Paint hoses enter a robot's arm through a slanting duct. This part holds the duct and closes the hand hole round it.

Datum: the centre of the flat seat on the arm, x along the arm toward the wrist, y across.
- Seat 240 × 100 mm, corners 16 mm; hand hole 208 × 68 mm.
- M6 threads at (±92, ±42) and (0, ±42).
- Duct: aluminium tube, 40 × 2 mm, joined to this part for good. Its axis crosses 2 mm above the seat at (−49, −2.3). It leans 41° from the seat's normal, in a plane turned 11.7° from x.
- Hose pull at the duct's outer mouth, along the arm and 180 mm from the seat: 50 N.
- Overspray and solvent outside. The arm inside is not pressurised.
- Yearly need: 600.

Everything here lies in one plane, so it is a laser-cut plate. It has to be welded to an aluminium tube, which calls for the tube's own alloy, 6061-T4.

The plate is 240 × 100 × 4 mm and overlaps the hand hole by 16 mm all round. Six 6.6 mm holes take the screws. At twice the tube's wall it stands the weld's heat.

The opening needs the most care. A 40 mm tube leaning by 41° cuts the plate in an oval, and the plate's thickness lengthens it further because the laser cuts square. An ellipse of 57.6 × 41 mm, turned by 11.7°, lets the tube slide through. About half a millimetre is spare at the oval's ends and sides, but only 0.17 mm between them, so tubes that measure over 40.3 mm across must be turned back.

At the oval, 58 mm of width is left. 50 N × 180 mm gives 9,000 / 155 = 58 MPa there, about half the alloy's yield.

The model, in build123d:

```python
"""Duct flange."""

import math
from dataclasses import dataclass
from build123d import *

def sin(angle):
    return math.sin(math.radians(angle))


def cos(angle):
    return math.cos(math.radians(angle))


def polar(radius, angle, x=0, y=0):
    return x + radius * cos(angle), y + radius * sin(angle)


def corners(dx, dy, x=0, y=0):
    return [(x + i * dx, y + j * dy) for i, j in ((1, 1), (-1, 1), (-1, -1), (1, -1))]


def across_x(half):
    return half + [(x, -y) for x, y in reversed(half) if y]


def top(z):
    return Plane.XY.offset(z)


def steps(z, *lengths):
    """A stepped outline as (radius, z), from z onward; each length is (diameter, the z where it ends)."""
    points = []
    for diameter, end in lengths:
        points += [(diameter / 2, z), (diameter / 2, end)]
        z = end
    return points


@dataclass
class Holes:
    """Like holes in one face. thread is the tapped depth, head a counterbore's diameter and depth."""
    face: Plane
    spots: list
    d: float
    depth: float
    through: bool = True
    thread: float = 0
    head: tuple = ()
    countersink: float = 0
    reamed: bool = False

    @property
    def drill(self):
        return THREADS[self.d][1] if self.thread else self.d


G1_8, G1_4 = 9.728, 13.157
THREADS = {3: (0.5, 2.5), 4: (0.7, 3.3), 5: (0.8, 4.2), 6: (1, 5), 8: (1.25, 6.8), 10: (1.5, 8.5), 12: (1.75, 10.2),
           16: (2, 14), 20: (2.5, 17.5), G1_8: (0.907, 8.8), G1_4: (1.337, 11.8)}
CLEARANCE = {3: 3.4, 4: 4.5, 5: 5.5, 6: 6.6, 8: 9, 10: 11, 12: 13.5, 16: 17.5, 20: 22}
OUTER_ARM = 1400
OUTER_ARM_Y = 15
FAR_SEAT = 128  # y of the machined seats that face the inner arm
HOUSING_FRONT = 340
PLATE_BACK = 172
DUCT = 40
TUBE_LENGTH = OUTER_ARM - HOUSING_FRONT - PLATE_BACK
DUCT_PAD = Plane((-18, FAR_SEAT - OUTER_ARM_Y, 696), (0, 0, 1), (0, 1, 0))
DUCT_FLANGE = (240, 100, 16)
DUCT_FLANGE_THICK = 4
DUCT_SPOTS = corners(92, 42) + across_x([(0, 42)])
DUCT_END = TUBE_LENGTH - 13
DUCT_LEG = 130
DUCT_OFFSET = 300
DUCT_ANGLE = 50
DUCT_RISE = 10  # the turn of the duct's plane about the arm
DUCT_SLOPE = Vector(*polar(sin(DUCT_ANGLE), 90 + DUCT_RISE), -cos(DUCT_ANGLE))


def outline(points, plane=Plane.XY):
    return plane * Face(Wire.make_polygon([Vector(*p) for p in points]))


def rounded(size, plane=Plane.XY, at=(0, 0)):
    with BuildSketch(plane) as sketch:
        with Locations(at):
            RectangleRounded(*size)
    return sketch.sketch.face()


def drill(*patterns):
    for holes in patterns:
        lengths = [(holes.head[0], -holes.head[1])] if holes.head else []
        lengths += [(holes.d, -holes.thread)] if holes.thread else []
        lengths += [(holes.drill, -holes.depth)] if holes.depth > holes.thread else []
        wall = steps(0, *lengths)
        if holes.countersink:
            wall[:1] = [(holes.countersink / 2, 0), (holes.d / 2, (holes.d - holes.countersink) / 2)]
        cutter = Solid.revolve(outline([(0, 0.5), (wall[0][0], 0.5), *wall[not holes.countersink:], (0, -holes.depth)], Plane.XZ), 360, Axis.Z)
        with Locations(*[holes.face.location * Pos(*spot) for spot in holes.spots]):
            add(cutter, mode=Mode.SUBTRACT)


def flat_piece(edge, thickness, spots, hole, window=None):
    """A plate or gasket with its screw holes."""
    with BuildPart() as plate:
        extrude(edge, thickness, dir=(0, 0, 1))
        if window:
            extrude(window, thickness, dir=(0, 0, 1), mode=Mode.SUBTRACT)
        drill(Holes(top(thickness), spots, hole, thickness))
    return plate.part


def duct_path():
    """The duct's ends and corners, from the wrist outward."""
    inner = Vector(0, 0, DUCT_END - DUCT_LEG)
    outer = inner + DUCT_SLOPE * DUCT_OFFSET / sin(DUCT_ANGLE)
    return [Vector(0, 0, DUCT_END), inner, outer, outer - (0, 0, DUCT_LEG)]


inner, outer = [DUCT_PAD.offset(DUCT_FLANGE_THICK / 2).to_local_coords(p) for p in duct_path()[1:3]]
along, across, rise = (inner - outer).normalized()
with BuildSketch() as hole, Locations((inner.X - inner.Z * along / rise, inner.Y - inner.Z * across / rise)):
    Ellipse((DUCT + DUCT_FLANGE_THICK * along) / abs(2 * rise) + 0.6, DUCT / 2 + 0.5, rotation=math.degrees(math.atan2(across, along)))

result = flat_piece(rounded(DUCT_FLANGE), DUCT_FLANGE_THICK, DUCT_SPOTS, CLEARANCE[6], hole.sketch.face())
```
